Three posts hold an encoder's circuit board behind an aluminium plate, and with it the reader that must stand 0.45 mm from a spinning glass disc. From the plate's rear face, the board's near side is to lie at 4.8 mm; plate and board are 2.5 and 1 mm thick, and both have 3 mm holes in line, on a 35 mm circle. An M2 x 5 screw clamps the board from behind, the disc's edge passes 4.7 mm from each post's axis, and the posts have to place the board sideways too; with three in each unit, 9,000 are needed a year.

The length between plate and board sets the reader's gap, so it is one turned dimension: a 4.8 mm body, 4.5 mm across, which stays 2.45 mm from the disc.

A foot of 3.03 mm is pressed into the plate. It is 2.2 mm long and so does not come through the 2.5 mm plate. At the other end a nose of 2.95 mm enters the board's hole and places it without relying on the screw. The nose is 0.8 mm long in a 1 mm board, so the screw's head clamps the board and not the nose.

Free-machining brass C360 turns and taps cleanly at this size. The post is drilled right through, so chips and air escape, and tapped M2 from the board's end with 5.1 mm of full thread, more than the screw's reach.

CAD program (build123d, mm):

```python
"""Board spacer."""

import math
from build123d import *

PRESS = 0.03
WIDE_SLIP = 0.05
PITCH = {2: 0.4, 2.5: 0.45, 3: 0.5}
TAP_DRILL = {2: 1.6, 2.5: 2.05, 3: 2.5}
TAP_LEAD = 2  # pitches of unfinished thread at a tap's tip; the threads' depths below are of full thread
SPACER_D = 4.5
SPACER_L = 4.8
SPACER_THREAD = 5.1
SPACER_PILOT_D, SPACER_FOOT, SPACER_NOSE = 3, 2.2, 0.8  # the foot is pressed into the base, the nose locates the board
SPACER_FOOT_D, SPACER_NOSE_D, SPACER_TOP = SPACER_PILOT_D + PRESS, SPACER_PILOT_D - WIDE_SLIP, SPACER_L + SPACER_NOSE
SPACER_SECTION = [
    (TAP_DRILL[2], -SPACER_FOOT), (SPACER_FOOT_D, -SPACER_FOOT, 0.2), (SPACER_FOOT_D, 0), (SPACER_D, 0), (SPACER_D, SPACER_L),
    (SPACER_NOSE_D, SPACER_L), (SPACER_NOSE_D, SPACER_TOP, 0.15), (TAP_DRILL[2], SPACER_TOP)]
DOWN = (Align.CENTER, Align.CENTER, Align.MAX)


def chamfered(corners):
    """The points of a closed turned section, with its chamfers worked out."""
    points = []
    for k, (d, z, *chamfer_size) in enumerate(corners):
        if not chamfer_size:
            points.append((d, z))
            continue
        for other_d, other_z, *_ in (corners[k - 1], corners[(k + 1) % len(corners)]):
            share = chamfer_size[0] / math.hypot((other_d - d) / 2, other_z - z)
            points.append((d + share * (other_d - d), z + share * (other_z - z)))
    return points


def half_section(corners):
    with BuildSketch(Plane.XZ) as section:
        Polygon(*[(d / 2, z) for d, z in chamfered(corners)], align=None)
    return section.sketch


def tap_depth(size, thread):
    """How far the tap's tip goes to leave that depth of full thread."""
    return thread + TAP_LEAD * PITCH[size]


with BuildPart() as spacer:
    revolve(half_section(SPACER_SECTION), Axis.Z)
    with Locations((0, 0, SPACER_TOP)):
        Cylinder(2 / 2, tap_depth(2, SPACER_THREAD), align=DOWN, mode=Mode.SUBTRACT)

result = spacer.part
```
